Shoe for the leg of a small cargo aircraft that lands on grass, gravel and car parks.
- It goes on the lower end of a vertical aluminium rod, 6 mm across, whose end edge is rounded to 2.5 mm.
- The rod's end must stand 4 mm above the ground.
- A hard landing presses it with 340 N, sometimes at a slant.
- It must stay on in flight and in handling, yet be replaceable by hand.
- It lives outdoors, in sun and dust.
- 1,200 a year.

A ball meets the ground the same way at any slant, so the foot is a 10 mm ball with a collar, 12 mm high in all. EPDM stands sun and weather, and 1,200 a year pays for a simple mould with a core for the bore.

The bore is 5.5 mm for a 6 mm rod. The rubber stretches by 9% and grips without glue, so a worn foot pulls off by hand. It takes in the rod's last 8 mm, grips the straight 5.5 mm above the rounded end, and leaves the required 4 mm of sole. The bore's floor is rounded to 2.5 mm like the rod's end, so there is no sharp corner where a landing would start a tear.

The collar tapers to 8.0 mm at the mouth. That lets it draw from the mould, which parts at the ball's widest line, and still leaves a 1.25 mm wall round the bore.

The model, in CadQuery:

```python
"""Foot."""

import cadquery as cq

LEG_END_R = 2.5  # no edge cuts the foot's sole
FOOT_D, FOOT_COLLAR_D, FOOT_H, FOOT_SOLE, FOOT_BORE = 10, 8.4, 12, 4, 5.5

collar = cq.Solid.makeCone(
    FOOT_COLLAR_D / 2 + 0.2,
    FOOT_COLLAR_D / 2 - 0.2,
    FOOT_H - FOOT_D / 2,
    pnt=cq.Vector(0, 0, FOOT_D / 2),
)
bore = (
    cq.Workplane("XY", origin=(0, 0, FOOT_SOLE))
    .circle(FOOT_BORE / 2)
    .extrude(FOOT_H - FOOT_SOLE)
)

foot = (
    cq.Workplane("XY", origin=(0, 0, FOOT_D / 2))
    .sphere(FOOT_D / 2)
    .union(cq.Workplane(obj=collar))
    .cut(bore)
)
foot = foot.faces("|Z").faces("<Z").edges().fillet(LEG_END_R)

result = foot
```
